This lid closes the cell bay on the front of a hand-operated gauge. It is opened perhaps every two years, without tools.

- Datum: the cell's axis and the bay's floor. The bay is 17.2 mm wide, centred on the axis, open to the left and closed 12.2 mm to the right. The case's left side is 11 mm from the axis.
- The cell, 11.6 mm across, stands 2.3 mm above the floor. Its spring lifts it up to 0.6 mm more until the lid holds it down.
- Along each side of the bay a lane 3.2 mm wide runs behind the case's face, with its ceiling at 1.2 mm; it has no floor and is open behind. Each ceiling has a catch pocket 16.5 mm right of the axis, 2 mm long, 1.8 mm wide and 0.7 mm deep. A groove of the same width and depth runs along the ceiling from the open end and stops 2 mm short of the pocket.
- It must not open by itself, and must show which way it slides.
- A thumb may press it with 60 N. Oily fingers, chips.
- 4,000 a year.

The lid slides in from the left, so it has to pass over a cell that stands proud and is sprung upward. Its hollow is open at the leading end, and a ramp there, 3 mm long and 0.9 mm high, presses the cell down on the way in.

ABS is springy enough for moulded catches. Every feature faces front or back or runs out at the open end, so the mould needs no slide.

Tongues 1.05 mm thick run in the two lanes and hold the lid against the cell's spring. Each ends in a free finger with a 0.6 mm barb. Passing the ceiling bends the finger 0.55 mm, a strain of 3 × 1.05 × 0.55/(2 × 9.65²) = 0.9 %, which ABS bears. Both flanks of the barb slope, so a firm pull frees it.

The roof is 1.5 mm thick and rests on the cell. The side walls stand 0.1 mm off the floor and share a hard push. Nine ribs give oily fingers a grip, and a raised triangle points the way to open.

The model, in build123d:

```python
"""Battery lid, drawn where it sits in the gauge: X to the right, Y up, Z to the front.
The cell's axis is at X -18.5, Y 22, and the bay's floor at Z 13.5."""

from build123d import *

FACE = 16.5
BAND_X = (-36.5, 21.2)
BAND_Z = 13.5
WALL = 1.8
INSIDE = FACE - WALL
LID_X, LID_Y, LID_Z, LID_RIBS, RIB_PITCH = (-29.2, -6.5), (13.6, 30.4), 17.3, 9, 2.5
LID_PLAY, TONGUE, BARB_X, BARB_W, BARB_H = 0.2, 3, -2, 1.4, 0.6
CELL_AT, CELL_D, CELL_T, CELL_Z = (-18.5, 22), 11.6, 5.4, 10.4  # IEC SR44
CUT = Mode.SUBTRACT


def mid(span):
    return sum(span) / 2


def size(span):
    return span[1] - span[0]


def about(centre, width):
    return centre - width / 2, centre + width / 2


def grown(span, by):
    return span[0] - by, span[1] + by


def patch(x, y, z, r=0):
    with BuildSketch(Plane.XY.offset(z)) as sketch:
        with Locations((mid(x), mid(y))):
            RectangleRounded(size(x), size(y), r) if r else Rectangle(size(x), size(y))
    return sketch.sketch


def block(x, y, z, r=0, taper=0, mode=Mode.ADD):
    """Feature: a rectangle over the spans x and y, extruded from z[0] to z[1]."""
    extrude(patch(x, y, z[0], r), amount=size(z), taper=taper, mode=mode)


LID_BAY = (BAND_X[0], LID_X[1] + LID_PLAY), grown(LID_Y, LID_PLAY), (BAND_Z, LID_Z)
LANES = [about(y, TONGUE + LID_PLAY) for y in grown(LID_BAY[1], (TONGUE + LID_PLAY) / 2)]
TONGUE_Z = (BAND_Z + 0.1, INSIDE - 0.05)


def lid_room():
    with BuildPart() as room:
        block((LID_X[0] + 1.6, LID_X[1] + 2), grown(LID_Y, -1.6), (TONGUE_Z[0], CELL_Z + CELL_T), 0.5, 1)
        with BuildSketch(Plane.XZ.offset(-CELL_AT[1])):  # ramp that presses the cell down
            with Locations((LID_X[1], CELL_Z + CELL_T)):
                Polygon((-3, 0), (0, 0), (0, 0.9), align=None)
        extrude(amount=CELL_D / 2, both=True)
    return room.part


with BuildPart() as lid:
    block(LID_X, LID_Y, (TONGUE_Z[0], LID_Z), 1, 1)
    add(lid_room(), mode=CUT)
    for k in range(LID_RIBS):
        block(about(mid(LID_X) + (k - LID_RIBS // 2) * RIB_PITCH, 1.3), grown(LID_Y, -0.6), (LID_Z, LID_Z + 0.4), 0.4, 15)
    with BuildSketch(Plane.XY.offset(LID_Z)):  # pip that points the way to open
        with Locations((mid(LID_X), mid(LID_Y))):
            RegularPolygon(1.7, 3, rotation=180)
    extrude(amount=0.6, taper=15)
    for y in grown(LID_Y, TONGUE / 2 - 0.3):
        block((LID_X[0], LID_X[1] - 5.5), about(y, TONGUE + 0.6), TONGUE_Z)
    for lane in LANES:  # the tongues end in fingers with a barb
        block((LID_X[0], BARB_X + 1), grown(lane, -LID_PLAY), TONGUE_Z)
        with BuildSketch(Plane.XZ.offset(-mid(lane))):
            with Locations((BARB_X, TONGUE_Z[1])):
                Polygon((-0.9, 0), (0.9, 0), (-0.2, BARB_H), (-0.5, BARB_H), align=None)
        extrude(amount=BARB_W / 2, both=True)

result = lid.part
```
